A subsea hydraulic tank needs its front, top and rear walls, four sets a year. From the rear wall's outside, the long centre line and the floor plate's upper face, the tank is 990 mm long and 340 mm wide, its two 6 mm side plates stand between these walls, and two inner stiffening frames of 8 mm stand at 450 and 785 mm; it must hold 120 litres and stay under 620 mm high with all that stands on it, also where a compensator 180 mm across and 281 mm tall, ringed by a guard 284 mm wide and 357 mm tall, stands 170 mm from the rear and needs a 30 mm way into the oil. The top also needs a 220 mm hand opening at 600 mm on the centre line and 14 mm air vents at (915, −125) and (835, 140), and the walls see 0.8 bar from inside and seawater outside.

The compensator's guard decides the outline: 357 mm of it under a 620 mm limit leaves 263 mm for the tank there. The top therefore steps from 520 mm down to 240 mm over the rear 340 mm, which leaves a flat wide enough for the guard. The two parts hold about 134 litres.

One strip of S355, cut flat with its four openings and folded four times, makes all these walls. It leaves no weld across the top, where a leak would let oil out. Outside bends are 18 mm in radius, 12 mm inside, or twice the thickness.

At 6 mm the largest panel, the front wall with 328 × 514 mm free, bears about 0.47 × 0.08 × 328² / 6² = 112 MPa at 0.8 bar, reckoned as a plate clamped all round.

The strip is the full 340 mm wide, so the side plates fit inside it and are welded along its edges. Those edges are broken by 0.5 mm. Sharp edges on the 220 mm hand opening would cut a hand that reaches in, so they too are broken by 0.5 mm, on both faces, before the strip is folded.

The model, in CadQuery:

```python
"""Tank wrapper. x runs forward, y to the left and z up; the rear wall's outside lies at x = -1040, the floor plate's upper face at z = 10."""

import cadquery as cq

EDGE_BREAK = 0.5  # the chamfer on the rims of the strip's two side faces and of the hand opening
TANK_X = (-1040, -50)
TANK_STEP_X = -700
TANK_W = 340
TANK_H = 530
TANK_STEP_H = 250
TANK_T = 6
TANK_FLOOR_T = 10
MANHOLE_BORE = 220
MANHOLE_TOP_X = -440
GUARD_X = -870
PLUG_WAY = 14
TANK_BLEEDS = [(-125, -125), (-205, 140)]

(x0, x1), r, floor = TANK_X, 3 * TANK_T, TANK_FLOOR_T
r_in = r - TANK_T

body = (
    cq.Workplane("XZ")
    # The tank's outer face in x and z, from the front foot over the top to the rear foot.
    .moveTo(x1, floor)
    .lineTo(x1, TANK_H - r)
    .tangentArcPoint((x1 - r, TANK_H), relative=False)
    .lineTo(TANK_STEP_X + r, TANK_H)
    .tangentArcPoint((TANK_STEP_X, TANK_H - r), relative=False)
    .lineTo(TANK_STEP_X, TANK_STEP_H + r_in)
    .tangentArcPoint((TANK_STEP_X - r_in, TANK_STEP_H), relative=False)
    .lineTo(x0 + r, TANK_STEP_H)
    .tangentArcPoint((x0, TANK_STEP_H - r), relative=False)
    .lineTo(x0, floor)
    # and back along the inner face
    .lineTo(x0 + TANK_T, floor)
    .lineTo(x0 + TANK_T, TANK_STEP_H - r)
    .tangentArcPoint((x0 + r, TANK_STEP_H - TANK_T), relative=False)
    .lineTo(TANK_STEP_X - r_in, TANK_STEP_H - TANK_T)
    .tangentArcPoint((TANK_STEP_X + TANK_T, TANK_STEP_H + r_in), relative=False)
    .lineTo(TANK_STEP_X + TANK_T, TANK_H - r)
    .tangentArcPoint((TANK_STEP_X + r, TANK_H - TANK_T), relative=False)
    .lineTo(x1 - r, TANK_H - TANK_T)
    .tangentArcPoint((x1 - TANK_T, TANK_H - r), relative=False)
    .lineTo(x1 - TANK_T, floor)
    .close()
    .extrude(TANK_W / 2, both=True)
    .faces("<Y or >Y")
    .edges()
    .chamfer(EDGE_BREAK)
)

top = cq.Workplane("XY", origin=(0, 0, TANK_H))
step = cq.Workplane("XY", origin=(0, 0, TANK_STEP_H))

result = (
    body.copyWorkplane(top)
    .pushPoints([(MANHOLE_TOP_X, 0)])
    .hole(MANHOLE_BORE, 2 * TANK_T)
    .edges(cq.selectors.RadiusNthSelector(-1))  # the hand opening, on both faces of the top
    .chamfer(EDGE_BREAK)
    .copyWorkplane(top)
    .pushPoints(TANK_BLEEDS)
    .hole(PLUG_WAY, 2 * TANK_T)
    .copyWorkplane(step)
    .pushPoints([(GUARD_X, 0)])
    .hole(30, 2 * TANK_T)
)
```
